Four of these gears carry the torque in the last stage of a robot gearhead. We need 12,000 a year.

Measured from the gearhead's axis:
- Planet axis at 18 mm, four at 90°.
- Sun: 24 teeth, module 0.6, 20°, shifted by +0.3, teeth thinned by 0.006 mm.
- Ring: 96 teeth, shifted by -0.3, not thinned. It is a thin sleeve, 0.9 mm behind the teeth, and gives to the planets: 0.02 mm of run-out costs a planet 100 N.
- Each planet turns on a 6 mm pin with a K6×9×10 needle cage, picked by needle grade.
- It sits between carrier faces 11.2 mm apart, with a 0.5 mm hardened washer at each end.

Duty: 238 N at each of the two meshes at peak, in both directions, and up to 356 r/min on the pin. The meshes of this stage may add 1.5 arc-min of backlash at the carrier. It runs in grease. The shop cannot finish the flanks after hardening.

Sun and ring fix the tooth count at (96 - 24)/2 = 36, and the centre distance asks for a shift of -0.3 against the sun's +0.3. What remains to choose is how the gear stays accurate and hard.

I take 16MnCr5, turned, hobbed and case hardened. The case is only 0.15 mm, a quarter of the module, so the flanks move little in the furnace. The bore is ground afterwards.

Each tooth is thinned by 0.004 mm. With the sun's 0.006 that gives (0.010 + 0.004)/2/18, or 1.3 arc-min. So little play leaves nothing for scatter, and the planets have to be picked by size. Picking does not take out run-out: 0.02 mm of it brings the teeth 0.01 mm nearer the ring and uses up 2 × 0.01 × tan 20°, or 0.007 mm of play, where that mesh has 0.004. The ring's thin sleeve has to bend for the rest.

The width of 10 leaves 0.2 mm of end play between the washers. The bore is 9.003, which gives the needles 0.003 of running clearance. Tips measure 22.4 mm, and neighbours pass with 3 mm between them.

The model, in FreeCAD:

```python
"""Output planet, drawn about its own axis, which lies 18 from the gearhead's; z = 0 is the middle of its width."""

import math
import FreeCAD as App
import Part
from FreeCAD import Vector


def polar(r, angle):
    return Vector(r * math.cos(math.radians(angle)), r * math.sin(math.radians(angle)), 0)


MODULE, PRESSURE_ANGLE, SHIFT = 0.6, 20, 0.3  # suns are shifted out, planets and ring in
RING_TEETH = 96
IN_SUN_TEETH = 12
IN_PLANET_TEETH = 42
OUT_SUN_TEETH = 24
OUT_PLANET_TEETH = 36
OUT_PLANET_W = 10
THINNING = {IN_SUN_TEETH: 0.005, IN_PLANET_TEETH: 0.02, OUT_SUN_TEETH: 0.006, OUT_PLANET_TEETH: 0.004, RING_TEETH: 0}
NEEDLE_CAGE_D = 9
PLANET_BORE = NEEDLE_CAGE_D + 0.003  # the cages are picked by needle grade to keep this running clearance
CHAMFER = 0.3


def tip_d(teeth, shift):
    return MODULE * (teeth + 2 + 2 * shift)


def root_d(teeth, shift):
    return MODULE * (teeth - 2.5 + 2 * shift)


def flank(teeth, shift, thinning, low, high, steps=4):
    """An involute flank between two radii, as (radius, angle from the tooth's middle)."""
    alpha = math.radians(PRESSURE_ANGLE)
    base = MODULE * teeth / 2 * math.cos(alpha)
    half = (math.pi / 2 + 2 * shift * math.tan(alpha) - thinning / MODULE) / teeth + math.tan(alpha) - alpha
    first, last = (math.sqrt(max(r / base, 1) ** 2 - 1) for r in (low, high))
    rolls = [math.sqrt(first ** 2 + (last ** 2 - first ** 2) * k / steps) for k in range(steps + 1)]
    return [(base * math.hypot(1, t), math.degrees(half - t + math.atan(t))) for t in rolls]


def pattern_of(side, teeth):
    """Tooth spaces all round, from one flank; a tooth stands on +x."""
    splines, lines = [], []
    for way in (-1, 1):
        spline = Part.BSplineCurve()
        spline.interpolate([polar(r, way * b) for r, b in side[1:]])
        splines.append(spline.toShape())
        lines.append(Part.LineSegment(*[polar(r, way * b) for r, b in side[:2]]).toShape())
    root, tip = [
        Part.Arc(*[polar(r, way * b) for way in (-1, 0, 1)]).toShape()
        for r, b in (side[0], side[-1])
    ]
    space = Part.Face(Part.Wire([root, lines[1], splines[1], tip, splines[0], lines[0]]))
    return [space.rotated(Vector(0, 0, 0), Vector(0, 0, 1), (k + 0.5) * 360 / teeth) for k in range(teeth)]


def gear_flank(teeth, shift):
    """From the root of a hobbed tooth space outward, as (radius, angle from the space's middle)."""
    root = root_d(teeth, shift) / 2
    side = [(r, 180 / teeth - b) for r, b in flank(teeth, shift, THINNING[teeth], root + 0.3 * MODULE, tip_d(teeth, shift) / 2 + 0.05)]
    return [(root, 0.8 * side[0][1]), *side]


def tooth_gaps(teeth, shift):
    return pattern_of(gear_flank(teeth, shift), teeth)


def planet_blank(teeth, width):
    """The turned blank, chamfered at the tips and at both ends of the bore."""
    tip, bore, end = tip_d(teeth, -SHIFT) / 2, PLANET_BORE / 2, width / 2
    corners = [
        (bore + CHAMFER, -end),
        (tip - CHAMFER, -end),
        (tip, -end + CHAMFER),
        (tip, end - CHAMFER),
        (tip - CHAMFER, end),
        (bore + CHAMFER, end),
        (bore, end - CHAMFER),
        (bore, -end + CHAMFER),
    ]
    points = [Vector(x, 0, z) for x, z in corners]
    section = Part.Face(Part.makePolygon(points + points[:1]))
    # start the turn in the middle of a tooth space, so that no seam is left on a tooth
    section.rotate(Vector(0, 0, 0), Vector(0, 0, 1), 180 / teeth)
    return section.revolve(Vector(0, 0, 0), Vector(0, 0, 1), 360)


teeth = OUT_PLANET_TEETH
width = OUT_PLANET_W

gaps = [
    gap.translated(Vector(0, 0, z)).extrude(Vector(0, 0, width))
    for gap in tooth_gaps(teeth, -SHIFT)
    for z in (-width, 0)
]
gear = planet_blank(teeth, width).cut(gaps).removeSplitter()

result = gear
Part.show(result)
```
